- A right shoe, EU 44, forms the base of an ankle exoskeleton. This part is its sole.
- Datum: floor under the ankle axis; x to the toes, y to the inner side, z up.
- Upper, cemented on: from x = −79 to 207, up to 95 mm wide. Its seat is about 40 mm high at the heel and 25 mm at the ball, rising at the toe.
- Cross strut, cemented in at x = 170: 21 mm wide, 5 mm thick, top at z = 10, with a 2 mm tread below.
- Heel strap, at x = −2: 20 mm wide, top at z = 5. It lifts the sole with about 615 N at peak torque, over 89 mm.
- Switch holder's foot: 11.7 mm wide, round-ended, top at z = 8.5. It enters from the outer side at x = −60 and reaches y = −11.
- Side room: y = ±51 at x = 170. From x = −72 to −47 the switch and its holder stand at y = −34, and the ends of their two screws, at z = 15, reach y = −31.4. The heel strap rises close against both sides. Elsewhere ±58.
- It must bend at the toes and cushion each step. 12 a year.

The sole must cushion and bend, yet hold three cemented parts in exact places. I rout it from a block of firm EVA foam, about 55 Shore A. At twelve a year a mould is out of the question, and a new size needs only new data.

It takes two set-ups: first the tread with its seats, then the footbed. The side wall is faceted, and every rib falls back above and below its widest point, so a ball mill reaches all of it from one side or the other.

The strut's recess is 21.3 mm wide and reaches up to z = 10, with about 16 mm of foam above it. The strap's groove is 20.4 mm wide and 5 mm deep, so the strap stays off the floor. Evenly spread, its pull would press on the foam with 615 N / (20 × 89 mm) = 0.35 MPa. But webbing is limp, and under a flat roof it bears only where it turns up, at the two sides. In its bends, of 1.5 mm inside radius, half the pull makes 307 N / (20 × 1.5 mm) = 10 MPa, which crushes the foam's edges. So the sole can't be made as drawn: the groove must first become 9 mm deep, for a carbon strip 88 × 20 × 4 mm, cemented in above the strap from y = −38 to 50, with the lower edges of its ends rounded to 1.5 mm. The strip spreads the pull to under 0.4 MPa, and bends with some 130 MPa, against the 600 MPa that the plate bears. The switch holder has a 12 mm wide pocket that reaches up to z = 8.5.

Raised bumpers protect toe and heel, and the tread curves up at both ends for rolling.

The part in CadQuery (millimetres):

```python
"""Shoe sole."""

import math

import cadquery as cq

TOE_X = 170
SIDE_Y = 60  # past the sole's sides, for cuts right across it
PLATE_GLUE = 0.3
SOLE_STRUT_WIDTH = 21
SOLE_STRUT_T = 5
SOLE_STRUT_Z = 5
SWITCH_AT = (-60, -37, 15)
FOOT_WIDTH = 12
FOOT_REACH = 26
FOOT_TOP = -6.5
HEEL_STRAP_X = -2
HEEL_STRAP_WIDTH = 20
STRAP_PLAY = 0.4
STRAP_GROOVE = 5
SOLE_PLAN = [(-89, 13), (-82, -11), (-60, -30), (-20, -37), (30, -41), (65, -48), (100, -53), (150, -46), (188, -28), (207, -8),
             (212, 10), (207, 28), (188, 43), (150, 53), (100, 52), (65, 47), (30, 45), (-20, 52), (-60, 50), (-82, 34)]
LAST_PLAN = [(-79, 13), (-74, -6), (-56, -22), (-20, -29), (30, -35), (65, -42), (100, -47), (150, -40), (186, -23), (203, -5),
             (207, 10), (202, 26), (186, 39), (150, 48), (100, 47), (65, 41), (30, 39), (-20, 44), (-56, 42), (-74, 30)]
SOLE_BOTTOM = [(-95, 9), (-80, 5), (-45, 0), (140, 0), (183, 3.5), (202, 11), (220, 24)]
SOLE_TOP = [(-95, 42), (-20, 40.5), (75, 25.5), (160, 24.5), (220, 33)]
TREAD_BEND, FOOTBED_BEND = 60, 400  # the radii between their flats
FACETS = 45
FACET_RIBS = [(-0.12, [(0, 0.55), (0.18, 0.3), (0.38, 0.25), (0.66, 0.7), (1, 0.8)]),
              (0, [(0, 0.6), (0.2, 0.15), (0.44, 0), (0.72, 0.62), (1, 0.8)]),
              (0.12, [(0, 0.55), (0.26, 0.5), (0.54, 0.38), (0.78, 0.45), (1, 0.9)]),
              (-0.1, [(0, 0.6), (0.16, 0.4), (0.36, -0.05), (0.64, 0.55), (1, 0.85)]),
              (0.08, [(0, 0.6), (0.28, 0.52), (0.54, 0.05), (0.76, 0.3), (1, 0.9)])]
BUMPERS = [([(190, 5, 0), (214.5, 5, 0), (214, 25, 4), (208, 35, 0), (190, 35, 0)], [(190, 26), (215, 12)]),
           ([(-74, 0, 0), (-88.5, 0, 0), (-89, 23, 3), (-74, 38, 0)], [(-74, 18), (-90, 6)])]  # at toe and heel: side outline, and (x, half width) of root and face
SOLE_SEATS = [(HEEL_STRAP_X, HEEL_STRAP_WIDTH + STRAP_PLAY, STRAP_GROOVE),
              (TOE_X, SOLE_STRUT_WIDTH + PLATE_GLUE, SOLE_STRUT_Z + SOLE_STRUT_T)]  # x, width and depth
SHOE_Y = 10


def outline(corners):
    """A side outline from corners (x, z, radius), right across the sole."""
    body = cq.Workplane("XZ").polyline([c[:2] for c in corners]).close().extrude(SIDE_Y, both=True)
    for x, z, radius in corners:
        if radius:
            body = body.edges(cq.selectors.NearestToPointSelector((x, 0, z))).fillet(radius)
    return body


def height(line, x):
    (x0, z0), (x1, z1) = next(pair for pair in zip(line, line[1:]) if x <= pair[1][0])
    return z0 + (z1 - z0) * (x - x0) / (x1 - x0)


def side_line(line, bend):
    """A side line, drawn with an arc of radius bend between its flats."""
    side = cq.Workplane("XZ").moveTo(*line[0])
    for before, corner, after in zip(line, line[1:], line[2:]):
        corner = cq.Vector(*corner)
        back = (cq.Vector(*before) - corner).normalized()
        onward = (cq.Vector(*after) - corner).normalized()
        reach = bend / math.tan(back.getAngle(onward) / 2)
        start, end = corner + back * reach, corner + onward * reach
        side = side.lineTo(start.x, start.y).tangentArcPoint((end.x, end.y), relative=False)
    return side.lineTo(*line[-1])


def beyond(line, z, bend):
    """All that lies between a side line and the height z, across the shoe."""
    return (
        side_line(line, bend)
        .lineTo(line[-1][0], z)
        .lineTo(line[0][0], z)
        .close()
        .extrude(2 * SIDE_Y, both=True)
    )


def nearest(curve, point):
    """The point of a closed curve nearest to another point, by an ever finer search."""
    at, reach = 0, curve.paramAt(1) / 2
    while reach > 1e-7:
        tries = [at + reach * i / 10 for i in range(-10, 11)]
        at = min(tries, key=lambda t: (curve.positionAt(t, mode="parameter") - point).Length)
        reach /= 5
    return curve.positionAt(at, mode="parameter")


def sole_wall():
    """The facets' corners, rib by rib round the sole; each rib runs on upright past the tread and the top."""
    wide, narrow = (cq.Edge.makeSpline([cq.Vector(*p) for p in plan], periodic=True) for plan in (SOLE_PLAN, LAST_PLAN))
    ribs = []
    for k in range(FACETS):
        shift, corners = FACET_RIBS[k % len(FACET_RIBS)]
        outer = wide.positionAt((k + shift) / FACETS)
        inward, rib = nearest(narrow, outer) - outer, []
        for level, share in corners:
            point = outer + inward * share
            low, high = height(SOLE_BOTTOM, point.x), height(SOLE_TOP, point.x)
            rib.append(cq.Vector(point.x, point.y, low - 1 + level * (high - low + 2)))
        ribs.append([cq.Vector(rib[0].x, rib[0].y, -10), *rib, cq.Vector(rib[-1].x, rib[-1].y, 60)])
    return ribs


ribs, facets = sole_wall(), []
for k, (a, b) in enumerate(zip(ribs, ribs[1:] + ribs[:1])):
    for row in range(len(a) - 1):
        a0, a1, b0, b1 = a[row], a[row + 1], b[row], b[row + 1]
        facets += [(a0, b0, b1), (a0, b1, a1)] if (k + row) % 2 else [(a0, b0, a1), (b0, b1, a1)]
ends = [[rib[0] for rib in reversed(ribs)], [rib[-1] for rib in ribs]]
faces = [cq.Face.makeFromWires(cq.Wire.makePolygon(corners, close=True)) for corners in facets + ends]
sole = cq.Workplane(obj=cq.Solid.makeSolid(cq.Shell.makeShell(faces)))

for corners, widths in BUMPERS:
    plan = [(x, SHOE_Y + half) for x, half in widths] + [(x, SHOE_Y - half) for x, half in reversed(widths)]
    bumper = cq.Workplane("XY").polyline(plan).close().extrude(60).intersect(outline(corners))
    sole = sole.union(bumper)

sole = sole.cut(beyond(SOLE_BOTTOM, -50, TREAD_BEND)).cut(beyond(SOLE_TOP, 80, FOOTBED_BEND))

for x, width, depth in SOLE_SEATS:
    sole = sole.cut(cq.Workplane("XY").box(width, 2 * SIDE_Y, 2 * depth).translate((x, 0, 0)))

# the recess in the tread for the switch holder's foot
foot = (
    cq.Workplane("XY")
    .center(*SWITCH_AT[:2])
    .slot2D(2 * FOOT_REACH, FOOT_WIDTH, 90)
    .extrude(SWITCH_AT[2] + FOOT_TOP)
)
sole = sole.cut(foot)

result = sole
```
